Design the floor plate of a robot that carries 1-tonne racks; 400 a year. Datum: midway between the drive wheels, x forward, y left, in mm.
- Skirt around it: 1,016 × 716 inside. Walls join its top.
- Three pivot seats at (−150, ±256) and (345, 0), the last turned 90°: M8 on 66 × 56, two 8 mm dowels 66 apart, up to 8.3 kN each.
- Lift bed, 380 × 394: M8 at x ±60 and ±170, y ±185; dowels (110, 185), (−110, −185). Its housings hang through within ±163.
- Lift gearbox: four screws, 56 square round (219, 104), driven from below.
- Drive wheels, 200 × 50, at y ±319, drop out downward. Their drives dip in at x −55 to 245, y ±212 to ±292.
- Casters sweep 75 round (−358, ±256) and (345, ±250).
- Battery, charging block, scanner and covers need M5 and M6 threads and two scanner dowels.

Every wheel load enters through the three seats, so the plate is 12 mm S355: an M8 thread gets 1.5 diameters. Laser cutting gives the outline and all windows in one pass. Threads and dowel holes wait until the frame is welded, because welding would move them.

The outline is 1,015 × 715, which leaves 0.5 mm inside the skirt. The lift bed covers the middle, so I cut a 336 mm opening there with a 22 to 29 mm ledge for the bed. That clears the housings and saves about 9 kg. A tongue of plate stays at its rear.

Each wheel slot is 206 mm long and open to the side, so the whole wheel drops through. It runs into the window for gearbox and motor. Caster wells have a 78 mm radius, 3 mm over the sweep. Ahead of x = 320 the plate narrows to a 330 mm nose. Four 15 mm holes let a key reach the lift gearbox's screws. The dowel holes are 7.98 mm, for a press fit.

The part in build123d (millimetres):

```python
"""Base plate."""

import math
from functools import cache
from build123d import *

LENGTH, WIDTH, CORNER_R = 1020, 720, 110
BOW = 12  # the ends are bowed, and leave the corners at this angle
CLEARANCE = 36
SKIRT_T = 2
ROLL_FLAT = 4  # a short flat between two rolled radii
HATCH_SCREW_Y = 146
BASE_T, BASE_INSET, NOSE_Y, SILL_END = 12, 2.5, 165, 320
BASE_TOP = CLEARANCE + BASE_T
FOOT_HOLE = 19
FOOT_X = 215
FOOT_Y = 120
HOOD_SCREW = (398, 90)
GUARD_Y = 324
GUARD_SCREW_X = 127
WHEEL_D = 200
WHEEL_Y = 319
REAR_CASTER, FRONT_CASTER = (-358, 256), (345, 250)
CASTER_WELL_R = 78
PIVOT_X = -150
SEAT_HOLES = (66, 56)
GEARBOX_Y = 252
BED_NOTCH = (-110, 85)
BED_LEDGE = 168
BED_SCREW_X = (170, 60)
BED_SCREW_Y = 185
BED_DOWEL_X = 110
LIFT_MODULE = 2.5
CENTRAL_TEETH = 104
SCREW_TEETH = 48
LIFT_PINION_TEETH = 24
STATION_R = LIFT_MODULE * (CENTRAL_TEETH + SCREW_TEETH) / 2
STATION_ANGLES, LIFT_PINION_ANGLE = (45, 135, 225, 315), -20
LIFT_BOX_HOLES = 56
BATTERY_X = -336
STRAP_PITCH = 110
STRAP_SCREW_Y = 174
CHARGE_BLOCK = (32, 188, 72)
CHARGE_BLOCK_X = -464
CHARGE_SCREW_Y = 108
SCANNER_X = 462
SCANNER_SCREW_Y = 52
SCANNER_DOWEL_X = 24
DOWEL_SEAT = 7.98
UP, DOWN = (0, 0, 1), (0, 0, -1)
UNDER = (Align.CENTER, Align.CENTER, Align.MAX)


def sind(a):
    return math.sin(math.radians(a))


def cosd(a):
    return math.cos(math.radians(a))


def polar(r, a, x=0, y=0):
    return x + r * cosd(a), y + r * sind(a)


def grid(dx, dy, x=0, y=0):
    return [(x + i * dx / 2, y + j * dy / 2) for i, j in ((1, 1), (-1, 1), (-1, -1), (1, -1))]


def pair(x, y):
    return [(x, y), (x, -y)]


def level(z, down=False):
    return Plane((0, 0, z), (1, 0, 0), DOWN if down else UP)


def facing(angle, distance=0, x=0, y=0, z=0):
    """An upright plane that looks toward this compass angle; its own y is up."""
    return Plane((*polar(distance, angle, x, y), z), (-sind(angle), cosd(angle), 0), (cosd(angle), sind(angle), 0))


def spot(place, *point):
    return tuple((place * Pos(*point)).position)


def bow_radius(flat=ROLL_FLAT):
    return (WIDTH / 2 - CORNER_R - flat * cosd(BOW)) / sind(BOW) + CORNER_R


BOW_R = bow_radius()
BOW_X = LENGTH / 2 - BOW_R  # the centre of the front's bow


def bow_angle(y):
    return math.degrees(math.asin(y / BOW_R))


def on_bow(y, inset=0, rear=False):
    """The plane that touches the skirt's bowed end, y from the middle."""
    return facing(180 * rear + bow_angle(y), BOW_R - inset, -BOW_X if rear else BOW_X)


def standing(plane):
    """A place on the base plate, with its x pointing out through this upright plane."""
    return Location(Plane((plane.origin.X, plane.origin.Y, BASE_TOP), plane.z_dir, UP))


STATIONS = [polar(STATION_R, a) for a in STATION_ANGLES]
LIFT_PINION_AT = polar(LIFT_MODULE * (SCREW_TEETH + LIFT_PINION_TEETH) / 2, LIFT_PINION_ANGLE, *STATIONS[0])
SEATS = {"left rocker": Pos(PIVOT_X, REAR_CASTER[1], BASE_TOP), "right rocker": Pos(PIVOT_X, -REAR_CASTER[1], BASE_TOP),
         "front beam": Pos(FRONT_CASTER[0], 0, BASE_TOP) * Rot(0, 0, 90)}
SEAT_DOWELS = [(SEAT_HOLES[0] / 2, 0), (-SEAT_HOLES[0] / 2, 0)]
BED_SCREWS, BED_DOWELS = [p for x in BED_SCREW_X for p in grid(2 * x, 2 * BED_SCREW_Y)], [(s * BED_DOWEL_X, s * BED_SCREW_Y) for s in (1, -1)]
LIFT_BOX_SCREWS = grid(LIFT_BOX_HOLES, LIFT_BOX_HOLES, *LIFT_PINION_AT)
SCANNER_DOWELS = [(s * SCANNER_DOWEL_X, s * SCANNER_SCREW_Y) for s in (1, -1)]
BASE_DOWELS = [spot(seat, *p)[:2] for seat in SEATS.values() for p in SEAT_DOWELS] + [(SCANNER_X + x, y) for x, y in SCANNER_DOWELS] + BED_DOWELS
SIDE_FEET = lambda x: [standing(facing(a, WIDTH / 2 - SKIRT_T, x)) for a in (90, 270)]
FRONT_FEET = SIDE_FEET(FOOT_X) + [standing(on_bow(y, SKIRT_T + 0.1)) for y in (FOOT_Y, -FOOT_Y)]
REAR_FEET = SIDE_FEET(-FOOT_X)
HATCH_POSTS = [standing(on_bow(y, SKIRT_T + 0.2, True)) for y in (HATCH_SCREW_Y, -HATCH_SCREW_Y)]
FOOT_SCREWS = [spot(foot, -FOOT_HOLE, 0)[:2] for foot in FRONT_FEET + REAR_FEET + HATCH_POSTS]
GUARD_SCREWS, STRAP_SCREWS = grid(2 * GUARD_SCREW_X, 2 * GUARD_Y), grid(STRAP_PITCH, 2 * STRAP_SCREW_Y, BATTERY_X)
CHARGE_SCREWS = pair(CHARGE_BLOCK_X - CHARGE_BLOCK[0] / 2, CHARGE_SCREW_Y)


def holes(points, d, depth, plane):
    """Holes that go down from a plane."""
    with Locations(plane), Locations(*points):
        Cylinder(d / 2, depth, align=UNDER, mode=Mode.SUBTRACT)


def rounded(points, radius):
    with BuildSketch() as outline:
        Polygon(*points, align=None)
        fillet(outline.vertices(), radius)
    return outline.sketch


def window(x, y, w, h, radius):
    return rounded(grid(w, h, x, y), radius)


def plan(inset=0, end_inset=None, z=0, flat=ROLL_FLAT):
    """The body's outline from above, drawn in by inset along the sides and by end_inset at the ends."""
    r, bow_r, cy = CORNER_R - inset, bow_radius(flat) - inset, WIDTH / 2 - CORNER_R
    nose = LENGTH / 2 - (inset if end_inset is None else end_inset)
    bow_end = polar(bow_r, BOW, nose - bow_r)
    cx = bow_end[0] - flat * sind(BOW) - r * cosd(BOW)
    corner = [polar(r, a, cx, cy) for a in (BOW, 45, 90)]
    edges = []
    for s in (1, -1):
        at = lambda p, side=1: (s * p[0], s * side * p[1], z)
        edges.append(Edge.make_three_point_arc(*[at(p, -1) for p in corner[::-1]]))
        edges += [Edge.make_line(at(corner[0], -1), at(bow_end, -1))] if flat else []
        edges.append(Edge.make_three_point_arc(at(bow_end, -1), at((nose, 0)), at(bow_end)))
        edges += [Edge.make_line(at(bow_end), at(corner[0]))] if flat else []
        edges.append(Edge.make_three_point_arc(*[at(p) for p in corner]))
        edges.append(Edge.make_line(at(corner[2]), at((-cx, cy + r))))
    return Wire(edges)


SEAT_SCREWS = [spot(seat, *p)[:2] for seat in SEATS.values() for p in grid(*SEAT_HOLES)]
BASE_THREADS = {8: SEAT_SCREWS + BED_SCREWS, 6: CHARGE_SCREWS, 5: FOOT_SCREWS + GUARD_SCREWS + STRAP_SCREWS + pair(*HOOD_SCREW) + pair(SCANNER_X, SCANNER_SCREW_Y)}


@cache
def make_base_plate():
    face, (x, y) = level(BASE_TOP), BED_NOTCH
    half = [(BED_LEDGE, BED_LEDGE), (-BED_LEDGE, BED_LEDGE), (-BED_LEDGE, y + 12), (x + 12, y + 12)]
    with BuildPart() as base:
        with BuildSketch(face):
            add(Face(plan(BASE_INSET)))
            add(rounded(half + [(u, -v) for u, v in half[::-1]], 15), mode=Mode.SUBTRACT)  # the lift's bed covers this
            with Locations(*pair(*REAR_CASTER), *pair(*FRONT_CASTER)):
                Circle(CASTER_WELL_R, mode=Mode.SUBTRACT)
            for s in (1, -1):
                add(window(SILL_END + 150, s * (NOSE_Y + 150), 300, 300, 20), mode=Mode.SUBTRACT)
                add(window(0, s * (WHEEL_Y + 20), WHEEL_D + 6, 100, 10), mode=Mode.SUBTRACT)
                add(window(94, s * GEARBOX_Y, 312, 86, 8), mode=Mode.SUBTRACT)  # gearbox and motor dip in here, and touch nothing
                add(window(BATTERY_X, s * 70, 150, 110, 20), mode=Mode.SUBTRACT)
        extrude(amount=-BASE_T)
        holes(LIFT_BOX_SCREWS, 15, BASE_T, face)
        holes(BASE_DOWELS, DOWEL_SEAT, BASE_T, face)
        for screw, points in BASE_THREADS.items():
            holes(points, screw, BASE_T, face)
    return base.part


result = make_base_plate()
```
